Inside an SC fibre adapter, this part catches one plug and houses half of the sleeve that aligns the ferrules. Lengths count from the joint plane, widths from the optical axis.

- Housing: seat 11.5 x 7.0 mm, 0.65 deep; then a web to 1.4, open 8.1 x 4.3 and 5 in diameter in the middle. Side pockets, 2.5 to 5.45 out and 5.6 high, run forward from the seat, through the web.
- An identical part sits behind it, turned 180° about the vertical; the two must line up.
- Sleeve 3.2 in diameter, 11.4 long, centred on the joint: it must float and stay in when a 2.5 ferrule leaves.
- Plug: room for 4.7 diameter round the ferrule; nose 5.6 wide; shoulders 6.8 across, to be caught at 7.0 by catches 3.8 to 4 high. Its grip has ramps beside them for release, within 5 high.
- 500 matings; 100 N short pull.
- V-0, to 70 °C. Long walls at least 0.6.
- 400,000 a year.

Catching and releasing a plug 500 times makes strain the main question. I mould base, tube and two hooked arms in one piece, in PBT with 30% glass, parted through the axis.

The hooks stand 5.4 mm apart, so each opens 0.7 for the shoulders. A parallel arm 0.65 thick and 6.25 long would strain 1.75%. Narrowing its height to a waist of 2.65 spreads the bending and brings that to about 1.4% on a stiff base, where the grade recovers from about 1.2%. The base's back is relieved by 0.1 so that it bows too. Reckoned as a strip 0.7 thick, 6.8 high and 1.2 long between tube and arm, it gives about 0.14 of the 0.7 and leaves the arm at about 1.15%, a thin margin. Matings and the 100 N pull both need testing.

Wings 5 high on the hook ends meet the grip's ramps. The tube is 4.7 outside with a 3.3 bore, so the sleeve floats 0.1; a 2.8 lip retains it. Two pegs enter the twin's notches with 0.05 play and line up the tubes.

The part in CadQuery (millimetres):

```python
"""Latch insert. Origin: on the axis, in the back of the base."""

from math import radians, tan
import cadquery as cq

DRAFT = 0.5
CORNER_R, EDGE_R = 0.5, 0.2
WEB_GAP_H = 4.3
POCKET_IN, POCKET_OUT, POCKET_H = 2.5, 5.45, 5.6
SEAT_PLAY = 0.2
BASE_W, BASE_H, BASE_T, FLANGE_T = 11.3, 6.8, 0.75, 0.6
BASE_RELIEF = 0.1
PEG_X, PEG_W, PEG_H, PEG_LEAD, PEG_PLAY = 1.5, 1, 0.5, 0.1, 0.05
TUBE_D = 4.7  # the largest that a plug takes, so that its wall fills
TUBE_TIP_D, TUBE_L = 4.1, 6.4
BORE_D, BORE_L = 3.3, 5.9
LIP_D, LIP_FUNNEL = 2.8, 0.2
ARM_OUT, ARM_H = 4.05, 4
ROOT_IN, ROOT_T, ROOT_H, ROOT_R = 3.3, 0.65, 4.8, 0.4
WAIST_Y, WAIST_IN, WAIST_T, WAIST_H, WAIST_R = 4.3, 3.05, 0.65, 2.4, 2
NECK_IN, NECK_OUT, NECK_Y = 3.4, 4.3, 6  # clears the plug's shoulders, 6.7 to 6.8 wide; swells outward
HOOK_X = 2.7
HOOK_Y, HOOK_LAND, HOOK_TIP_Y = 7, 0.3, 8.7
HOOK_RAKE, HOOK_R = 3, 0.1  # its face leans back by the degrees that a pull tilts it
WING_T, WING_H = 0.55, 5
WING_RAMP = 0.8


def lean(length):
    """What a drafted wall gains over a length."""
    return length * tan(radians(DRAFT))


def inset(points, distance):
    """The corners of a counterclockwise outline whose sides all move inward by a distance."""
    corners = [cq.Vector(*point) for point in points]
    moved = []
    for i, corner in enumerate(corners):
        before = (corner - corners[i - 1]).normalized()
        after = (corners[(i + 1) % len(corners)] - corner).normalized()
        shift = cq.Vector(0, 0, 1).cross(before + after) * (distance / (1 + before.dot(after)))
        moved.append((corner + shift).toTuple()[:2])
    return moved


def arm_plan(points, gain):
    """The arm's outline, with its sides moved inward by the gain of the draft."""
    corners = inset(points, gain)
    y = -HOOK_Y - HOOK_LAND
    return (
        cq.Sketch()
        .polygon([*corners, corners[0]])
        .vertices(cq.selectors.BoxSelector((HOOK_X - 1, y - 0.05, -1), (NECK_OUT + 1, y + 0.05, 1)))
        .fillet(CORNER_R - gain)
        .reset()
        .vertices(cq.selectors.NearestToPointSelector((NECK_IN, -HOOK_Y, 0)))
        .fillet(HOOK_R + gain)
        .reset()
    )


def hook_arm():
    """The right arm, with draft from its middle: slim and close to the line of the plug's pull where it bends, stout at the neck."""
    wing_in = ARM_OUT - WING_T
    throat = (NECK_IN, -HOOK_Y - (NECK_IN - HOOK_X) * tan(radians(HOOK_RAKE)))
    points = [
        (ROOT_IN, 0), (WAIST_IN, -WAIST_Y), (NECK_IN, -NECK_Y), throat, (HOOK_X, -HOOK_Y), (HOOK_X, -HOOK_Y - HOOK_LAND),
        (wing_in, -HOOK_TIP_Y), (ARM_OUT, -HOOK_TIP_Y), (NECK_OUT, -HOOK_Y - HOOK_LAND), (NECK_OUT, -NECK_Y),
        (WAIST_IN + WAIST_T, -WAIST_Y), (ROOT_IN + ROOT_T, 0),
    ]
    top = arm_plan(points, lean(ROOT_H / 2)).moved(cq.Location((0, 0, ROOT_H / 2)))
    arm = cq.Workplane("XY").placeSketch(arm_plan(points, 0), top).loft(ruled=True)
    # It narrows from the root to the waist, so that it bends evenly along its length
    side = (
        cq.Workplane("YZ")
        .polyline([(0, ROOT_H / 2), (-HOOK_TIP_Y, ROOT_H / 2), (-HOOK_TIP_Y, ARM_H / 2), (-NECK_Y, ARM_H / 2),
                   (-WAIST_Y, WAIST_H / 2)])
        .close()
        .extrude(POCKET_OUT)
        .edges("|X").edges("<Z")
        .fillet(WAIST_R)
    )
    # Wing, which the ramp of the plug's grip lifts
    wing = (
        cq.Workplane("XY")
        .polyline([(wing_in, -HOOK_TIP_Y), (ARM_OUT, -HOOK_TIP_Y), (ARM_OUT, -HOOK_Y), (wing_in, -HOOK_Y - WING_RAMP)])
        .close()
        .extrude(WING_H / 2, taper=DRAFT)
    )
    arm = arm.cut(side).union(wing).faces(">Z").edges("|Y").fillet(EDGE_R)
    return arm.mirror("XY", union=True)


half, rim = BASE_H / 2, BASE_T - lean(BASE_H / 2)
insert = (
    cq.Workplane("YZ", origin=(-BASE_W / 2, 0, 0))
    .polyline([(0, -half), (0, half), (-rim, half), (-BASE_T, 0), (-rim, -half)])
    .close()
    .extrude(BASE_W)
    .edges("|Y")
    .fillet(CORNER_R)
)

# Flange, which lies behind the shell's web
front = cq.Workplane("XZ", origin=(0, -FLANGE_T, 0))
seat = front.rect(2 * ARM_OUT, WEB_GAP_H - 2 * SEAT_PLAY).extrude(BASE_T)
pockets = (
    cq.Workplane("XZ", origin=(0, -FLANGE_T, 0))
    .rarray(POCKET_IN + POCKET_OUT, 1, 2, 1)
    .rect(POCKET_OUT - POCKET_IN - 2 * SEAT_PLAY, POCKET_H - 2 * SEAT_PLAY)
    .extrude(BASE_T)
)
flange = cq.Workplane("XZ", origin=(0, -FLANGE_T, 0)).rect(BASE_W, BASE_H).extrude(BASE_T)
insert = insert.cut(flange.cut(seat).cut(pockets))


def at_root(edge):
    """Whether an edge runs along an arm's side, where it meets the base."""
    center = edge.Center()
    return -BASE_T < center.y < -rim and abs(center.z) < ARM_H / 2 and WAIST_IN < abs(center.x) < ARM_OUT


# Hook arms, rounded at their roots
arm = hook_arm()
insert = insert.union(arm).union(arm.rotate((0, 0, 0), (0, 1, 0), 180))
insert = insert.edges().filter(at_root).fillet(ROOT_R)

# The back falls away beside the tube, so that the base bows with the arms however tight it is seated
relief = (
    cq.Workplane("XY", origin=(0, 0, -BASE_H))
    .polyline([(TUBE_D / 2, 0), (BASE_W / 2, -BASE_RELIEF), (BASE_W / 2, 0)])
    .close()
    .extrude(2 * BASE_H)
)
insert = insert.cut(relief).cut(relief.mirror("YZ"))

# Two pegs enter the twin's notches and put the tubes in line
peg_z = (BASE_H - PEG_W) / 2
pegs = (
    cq.Workplane("XZ")
    .pushPoints([(PEG_X, peg_z), (-PEG_X, -peg_z)])
    .rect(PEG_W, PEG_W)
    .extrude(-PEG_H)
)
insert = insert.union(pegs).faces(">Y").edges().chamfer(PEG_LEAD)
notches = (
    cq.Workplane("XZ")
    .pushPoints([(-PEG_X, peg_z), (PEG_X, -peg_z)])
    .rect(PEG_W + PEG_PLAY, PEG_W + PEG_PLAY)
    .extrude(BASE_T)
)
insert = insert.cut(notches)

# Tube, and its bore with a lead-in for the sleeve and the lip that keeps it in
tube = (
    cq.Workplane("XY")
    .polyline([(0, 0), (0, -TUBE_L), (TUBE_TIP_D / 2, -TUBE_L), (TUBE_D / 2, -BORE_L), (TUBE_D / 2, 0)])
    .close()
    .revolve(360, (0, 0, 0), (0, 1, 0))
)
bore = (
    cq.Workplane("XY")
    .polyline([(0, 0), (0, -TUBE_L), (LIP_D / 2 + LIP_FUNNEL, -TUBE_L), (LIP_D / 2, LIP_FUNNEL - TUBE_L),
               (LIP_D / 2, -BORE_L), (BORE_D / 2, -BORE_L), (BORE_D / 2, -EDGE_R), (BORE_D / 2 + EDGE_R, 0)])
    .close()
    .revolve(360, (0, 0, 0), (0, 1, 0))
)
result = insert.union(tube).cut(bore)
```
